I need the pivot for a small hand cutter. It joins two hardened steel cheeks, each 3.2425 mm thick, that lie face to face. Take z = 0 midway between them: their inner faces are at z = ±0.0075 and their outer faces at z = ±3.25.

The lower cheek turns through 16 degrees on the pivot. Its bore is 4.5 mm, with a 90 degree countersink 5.2 mm across at z = -3.25. The upper cheek must sit fast on the pivot. Its bore is 3 mm, with the same size of countersink at z = 3.25 and a 0.15 mm chamfer at its inner mouth.

The turning cheek needs about 0.015 mm of end play, the same on every tool without selecting parts, or the cutting edges wander. Both ends finish level with the cheeks. A hard clench puts 540 N across the joint. The tool is washed, and steamed at 134 °C. The cheeks are finished by then, so no heat at assembly. We build 100,000 a year.

One cheek must be fast and the other free, so this is a shoulder rivet: setting it clamps the upper cheek on the shoulder and can't squeeze the lower one. On this part, end play then depends on one length, from the head's cone to the shoulder, which is ground.

The material is 304 stainless wire, cold headed. It resists the steam, and its soft tail can be spun over cold into the upper countersink.

The journal is 4.47 mm, for 0.03 mm of play in the 4.5 mm bore. Its shoulder at z = 0.0075 leaves the 0.015 mm of end play. Between the journal's edge and the chamfered bore, a seat of about 7 mm² carries the setting force.

A neck, 2.8 mm across and 0.5 mm long, gives the wheel room at the shoulder, so that no leftover radius lifts the cheek. It is also the weakest section: 540 N over 6.2 mm² is 88 MPa in shear. The shape is drawn as set, with both heads 5.2 mm across and flush.

The model, in CadQuery:

```python
"""Rivet."""

import cadquery as cq

HEAD_THICK = 6.5
PIVOT_D, TAIL_D, SINK_D = 4.5, 3, 5.2  # the bores of the lower and upper cheeks, and their countersinks
PIVOT_PLAY, SIDE_PLAY = 0.03, 0.015  # on the diameter, and between the cheeks as the rivet's shoulder sets it
NECK_D = 2.8
NECK_WIDTH = 0.5

# The upper cheek is peened down on the shoulder, so that setting the rivet doesn't clamp the lower one
face, head, step, tail = HEAD_THICK / 2, SINK_D / 2, (PIVOT_D - PIVOT_PLAY) / 2, TAIL_D / 2
seat, neck = SIDE_PLAY / 2, NECK_D / 2
rivet = (
    cq.Workplane("XZ")
    .polyline([(0, -face), (head, -face), (step, head - step - face), (step, seat), (neck, seat), (neck, seat + NECK_WIDTH),
               (tail, seat + NECK_WIDTH), (tail, face + tail - head), (head, face), (0, face)])
    .close()
    .revolve(360, (0, 0, 0), (0, 1, 0))
)

result = rivet
```
